Eight of these hold the lower edges of a tug's sheet covers, which makes 1,600 a year. Each joins the inside of a 1.5 mm steel cover to the underside of the deck, or of a plate level with it, where an M6 thread opens downward 75 mm in from the cover's outer face. At some places the tip of an M8 frame bolt can stand out of the deck 45 mm in from that face. Between cover and deck edge there are at least 10 mm. A foot or a trolley may push the cover in or out with 100 N at each place. Covers come off for service from outside, in dry halls.

One angle does the job: an upright leg spot welded to the cover, and a foot that reaches under the deck and is screwed from below. No screw then shows on the cover's face. I cut it from 2 mm DC01, which spot welds well to the cover's thin sheet, and fold it once. The leg takes only 2 mm of the gap at the deck's edge.

It is 30 mm wide. A pull of 100 N, about 20 mm above the foot, bends it with 2,000 N mm. At the 11 mm hole, the weakest section, 19 × 2² / 6 = 12.7 mm³ gives 158 MPa, below the 200 MPa or so at which DC01 usually yields.

The foot has a 7 mm hole for the M6 screw and ends 12 mm beyond it. An 11 mm hole, 45 mm in from the cover's face, clears the frame bolt's tip. Every tab has it, so one piece fits all eight places.

The model, in FreeCAD:

```python
"""Cover tab. Spot welded inside a cover and screwed to the deck from below; its large hole clears a frame bolt's tip.
The origin lies on the cover's inner face, level with the deck's underside; y points up and z inward."""

import math
import FreeCAD as App
import Part
from FreeCAD import Vector

SKIN = 1.5
TAB_T, TAB_REACH = 2, 75
RAIL_IN = 45  # the frame bolt's tip, in from the cover's outer face
X = Vector(1, 0, 0)
Y = Vector(0, 1, 0)


def bend(r):
    """The quarter arc of radius r about the bend's axis, from the leg to the plate."""
    y, z = TAB_T, 2 * TAB_T
    c = r * math.sqrt(0.5)
    return Part.Arc(Vector(-15, y - r, z), Vector(-15, y - c, z - c), Vector(-15, y, z - r)).toShape()


reach = TAB_REACH - SKIN - 2 * TAB_T
hole_z = 2 * TAB_T + reach
top = hole_z + 12

# Side profile of the bent sheet
plate = Part.makePolygon([
    Vector(-15, TAB_T, 0),
    Vector(-15, 36, 0),
    Vector(-15, 36, TAB_T),
    Vector(-15, TAB_T, TAB_T),
])
leg = Part.makePolygon([
    Vector(-15, 0, 2 * TAB_T),
    Vector(-15, 0, top),
    Vector(-15, -TAB_T, top),
    Vector(-15, -TAB_T, 2 * TAB_T),
])
profile = Part.Wire(plate.Edges + [bend(TAB_T)] + leg.Edges + [bend(2 * TAB_T)])
tab = Part.Face(profile).extrude(X * 30)

# Rounded corners of the plate and the leg
corners = [e for e in tab.Edges
           if abs(abs(e.CenterOfMass.x) - 15) < 1e-4 and abs(e.CenterOfMass.y - 36) < 1e-4]
tab = tab.makeFillet(3, corners)
corners = [e for e in tab.Edges
           if abs(abs(e.CenterOfMass.x) - 15) < 1e-4 and abs(e.CenterOfMass.z - top) < 1e-4]
tab = tab.makeFillet(5, corners)

# Holes through the leg
for d, z in [(7, hole_z), (11, hole_z - (TAB_REACH - RAIL_IN))]:
    tab = tab.cut(Part.makeCylinder(d / 2, TAB_T + 2, Vector(0, -TAB_T - 1, z), Y))

result = tab
Part.show(result)
```
